Outer half of a toy robot's right upper arm. Datum: the spread axis, fore and aft, at the arm's middle plane. Sizes in mm.

- Inner half: meets on the middle plane; joined at 14.4 up, and 41 down, 11.3 ahead and behind.
- Shoulder: pivots 12 across, front and rear, in a slot 33.2 wide.
- Gearbox to hold: 20 thick fore and aft, 24 sideways, from 11.2 up to 29 down; then 15.4 thick to 44.2 down.
- Elbow axis: 58 down, sideways. Forearm fork: 30.8 between its cheeks, pivot 8 across.
- The forearm's drive gear (25 teeth, module 1, 20°) lies 25 from the elbow axis, 15.3 to 18 out, and must walk round this part through 0 to 70°.
- 2° past straight, a block in the forearm, from radius 8.15 and 15.4 out, must meet a stop here. A child pushes 20 N at 122 from the elbow.
- 100,000 a year.

The forearm's gear needs something fixed to walk round, so I mould the teeth into this half and save a separate gear. At 14.4° a tooth, 70° is 4.9 teeth; eight leave a reserve at both ends. They stand between 15 and 18 mm out, inside the forearm's cheek.

The sector ends in a solid heel of 12.3 mm radius, which is the stop. The child's push gives 20 × 122 = 2,440 N mm, or about 240 N at 10.2 mm radius. Spread over 4.15 × 2.6 mm, that is 22 MPa, within what ABS bears.

The shell is ABS with a 1.8 mm wall, and the sector is cored from inside to about the same. The top barrel is 32.6 mm wide, which leaves 0.3 mm a side in the shoulder. Two ribs cradle the gearbox. The elbow's bore is 8.5 mm.

Screws come from the inner half into blind pilots, so the outside stays clean. It is sprayed silver, with teeth and bores masked.

CAD program (CadQuery, mm):

```python
"""Right upper arm outer."""

import math
import cadquery as cq


def polar(r, angle):
    return r * math.cos(math.radians(angle)), r * math.sin(math.radians(angle))


def tan(angle):
    return math.tan(math.radians(angle))


WALL, RIB = 1.8, 1.1
DRAFT = 1
RIB_DRAFT = 0.6
FIT, PLAY = 0.1, 0.25  # clearance a side of what is seated, and of what moves
LEAD_IN = 0.3
UPPER_ARM = 58
SPREAD_HUB_D = 12
ARM_BARREL_R, ARM_HALF = 18.2, 16.3
ARM_SECTION = [(0, -16, 6), (9.5, -15.2, 4), (14.7, -9.8, 4), (15.05, 0, 60), (14.7, 9.8, 4), (9.5, 15.2, 4),
               (0, 16, 6), (-9.5, 15.2, 4), (-14.7, 9.8, 4), (-15.05, 0, 60), (-14.7, -9.8, 4), (-9.5, -15.2, 4)]
ARM_END, ELBOW_R, ELBOW_HALF, ELBOW_HUB_D = -45.5, 13.8, 15, 8
ELBOW_SECTOR, SECTOR_HUB_D = (-21.6, 93.6), 15.6  # the elbow's gear has its eight teeth between these angles ahead of the arm's line
ELBOW_STOP_R = 12.3
BOSS_D, SPIGOT_D, PILOT_D = 4.1, 3.5, 1.55
SPIGOT = 1.2
UPPER_ARM_SCREWS = [(-11.3, -41, 10.357), (11.3, -41, 10.357), (0, 14.4, 7.671)]  # (y, z, depth of the pilot hole, 0.4 short of the wall)
TEETH, MODULE, ADDENDUM, THINNED, PRESSURE_ANGLE = 25, 1, 0.9, 0.2, 20
CASE_SIDE = 12
RIBS = [(-21, 10), (-29.7, 7.7)]  # height, and half the width of the gearbox that sits in the rib
ELBOW_GEAR_X = (15.3, 18)
ELBOW_AXIS = (0, -UPPER_ARM)


def post(at, d, x0, x1, draft):
    """A round post or hole of diameter d at x0; it narrows toward x1 by the draft."""
    high = x1 - x0
    return cq.Workplane(obj=cq.Solid.makeCone(d / 2, d / 2 - high * tan(draft), high, cq.Vector(x0, *at), cq.Vector(1, 0, 0)))


def strip(plane, z, half, x0, x1, draft):
    """A symmetric outline along x, half as wide as given at x0; it narrows toward x1, or widens if the draft is negative."""
    end = half - abs(x1 - x0) * tan(draft)
    return cq.Workplane(plane, origin=(0, 0, z)).polyline([(x0, -half), (x1, -end), (x1, end), (x0, half)]).close()


def arm_barrel(t):
    """The crowned barrel of the shoulder, set in by t."""
    half, rise = ARM_HALF + 1, 1.7
    lean = math.atan(rise / half)
    r = ARM_BARREL_R + 0.3 - t / math.cos(lean)
    back = (40 - t) * math.tan(lean)
    u, v = r - back * math.sin(lean), back * math.cos(lean)
    return (
        cq.Workplane("XY").transformed(rotate=(0, 180, 0))
        .moveTo(0, -half).lineTo(r - rise, -half).lineTo(u, -v)
        .bezier([(u, -v), (r, 0), (u, v)])
        .lineTo(r - rise, half).lineTo(0, half).close()
        .revolve(360, (0, 0, 0), (0, 1, 0))
    )


def arm_shaft(t):
    """The shaft with its rounded section, set in by t."""
    spots = [cq.Vector(x, y) for x, y, _ in ARM_SECTION]
    arcs = []
    for k, (_, _, radius) in enumerate(ARM_SECTION):
        before, spot, after = spots[k - 1], spots[k], spots[(k + 1) % len(spots)]
        u, v = (spot - before).normalized(), (after - spot).normalized()
        half, inward, r = u.getAngle(v) / 2, (v - u).normalized(), radius - t
        spot = spot + inward * (t / math.cos(half))
        back = r * math.tan(half)
        arcs.append((spot - u * back, spot + inward * (r / math.cos(half) - r), spot + v * back))
    section = cq.Workplane("XY", origin=(0, 0, -6)).moveTo(arcs[-1][2].x, arcs[-1][2].y)
    for start, middle, end in arcs:
        section = section.lineTo(start.x, start.y).threePointArc((middle.x, middle.y), (end.x, end.y))
    return section.close().extrude(ARM_END - 2 + 6)


def upper_arm_skin(t):
    barrel = arm_barrel(t).intersect(strip("XY", 0, ARM_HALF - t, -3, 25, RIB_DRAFT).extrude(30, both=True))
    k = t * tan(22.5)
    end = (
        cq.Workplane("YZ", origin=(-3, 0, 0))
        .polyline([(k - 13.5, ARM_END + t), (13.5 - k, ARM_END + t), (20 - t, ARM_END + 6.5 + k),
                   (20 - t, 0), (t - 20, 0), (t - 20, ARM_END + 6.5 + k)])
        .close().extrude(28, taper=RIB_DRAFT)
    )
    shaft = arm_shaft(t).intersect(end)
    elbow = post(ELBOW_AXIS, 2 * (ELBOW_R - t), -2, ELBOW_HALF - t, DRAFT)
    neck = (
        cq.Workplane("YZ", origin=(-2.5, 0, -46.5))
        .rect(21.6 - 2 * t, 17 - 2 * t)
        .extrude(ELBOW_HALF - 0.6 - t + 2.5, taper=DRAFT)
    )
    return barrel.union(shaft).union(elbow).union(neck)


def elbow_fan(first, last):
    """The corners of a fan about the elbow's axis, between two angles ahead of the arm's line."""
    return [(0, 0), *(polar(25, -90 - turn) for turn in (last, (first + last) / 2, first))]


def elbow_sector(t, x0, x1):
    """What is left of the elbow's gear, so that it turns within the forearm's cheek; or, set in by t, its core."""
    first, last = ELBOW_SECTOR
    shift = t / math.sin(math.radians((last - first) / 2))
    fan = (
        cq.Workplane("YZ", origin=(x0, *ELBOW_AXIS))
        .center(*polar(shift, -90 - (first + last) / 2))
        .polyline(elbow_fan(first, last)).close()
        .extrude(x1 - x0, taper=DRAFT)
    )
    return (
        fan.intersect(post(ELBOW_AXIS, 22.6 - 2 * t if t else 30, x0, x1, DRAFT))
        .union(post(ELBOW_AXIS, SECTOR_HUB_D - 2 * t, x0, x1, DRAFT))
    )


def toothed(h0, h1):
    """An involute gear with round roots and a tooth along the arm's line."""
    pitch, alpha = TEETH * MODULE / 2, math.radians(PRESSURE_ANGLE)
    tip = pitch + MODULE * ADDENDUM
    base, root, foot = pitch * math.cos(alpha), pitch - MODULE * 1.35, pitch - MODULE * 1.15

    def involute(a):
        return math.tan(a) - a

    def half(r):
        return math.degrees((math.pi / 2 - THINNED / MODULE) / TEETH + involute(alpha) - involute(math.acos(min(base / r, 1))))

    radii = [foot + (tip - foot) * k / 5 for k in range(6)]
    gear = cq.Workplane("YZ", origin=(h0, *ELBOW_AXIS))
    for k in range(TEETH):
        middle = 360 * k / TEETH - 90
        rise = [polar(r, middle - half(r)) for r in radii]
        fall = [polar(r, middle + half(r)) for r in reversed(radii)]
        gear = (
            gear.spline(rise).lineTo(*fall[0]).spline(fall)
            .threePointArc(polar(root, middle + 180 / TEETH), polar(foot, middle + 360 / TEETH - half(foot)))
        )
    return gear.close().extrude(h1 - h0)


def elbow_gear():
    """The gap in which the sector ends is filled, as the heel that stops the elbow."""
    last, half = ELBOW_SECTOR[1], 180 / TEETH
    high = ELBOW_GEAR_X[1] - ELBOW_HALF
    plane = cq.Workplane("YZ", origin=(ELBOW_HALF, *ELBOW_AXIS))
    stop = cq.Workplane("YZ", origin=(ELBOW_HALF, *ELBOW_AXIS)).circle(ELBOW_STOP_R).extrude(high)
    heel = plane.polyline(elbow_fan(last - half, last + half)).close().extrude(high).intersect(stop)
    return toothed(ELBOW_HALF, ELBOW_GEAR_X[1]).union(heel)


# the room inside, less the ribs and bosses that stand in it
room = upper_arm_skin(WALL)
for z, case_half in RIBS:
    rib = strip("XZ", z, RIB / 2, 3, 20, -RIB_DRAFT).extrude(16, both=True)
    seat = strip("XY", z, case_half + FIT / 2, CASE_SIDE + FIT / 2, 0, -RIB_DRAFT).extrude(5, both=True)
    room = room.cut(rib.cut(seat))
for y, z, _ in UPPER_ARM_SCREWS:
    room = room.cut(post((y, z), BOSS_D, -3, 60, -RIB_DRAFT))

# the half shell
part = (
    upper_arm_skin(0)
    .intersect(cq.Workplane("YZ").rect(200, 200).extrude(40))
    .cut(room)
)

# spigots and pilot holes
spigots = (
    cq.Workplane("YZ", origin=(-SPIGOT, 0, 0))
    .pushPoints([(y, z) for y, z, _ in UPPER_ARM_SCREWS])
    .circle(SPIGOT_D / 2).extrude(SPIGOT + 0.8)
    .edges("<X").chamfer(LEAD_IN)
)
part = part.union(spigots)
for y, z, depth in UPPER_ARM_SCREWS:
    part = part.cut(post((y, z), PILOT_D + 0.06, -2, depth, 0.55))

# the elbow's gear and its core
part = part.union(elbow_gear().intersect(elbow_sector(0, 14, ELBOW_GEAR_X[1] + 1)))
part = part.cut(elbow_sector(WALL, 12, ELBOW_GEAR_X[1] - WALL))

# openings for the hubs
for y in (18, -12):
    part = part.cut(cq.Workplane("XZ", origin=(0, y, 0)).circle(SPREAD_HUB_D / 2 + PLAY).extrude(6))
part = part.cut(cq.Workplane("YZ", origin=(12, *ELBOW_AXIS)).circle(ELBOW_HUB_D / 2 + PLAY).extrude(8))

result = part.mirror("YZ")
```
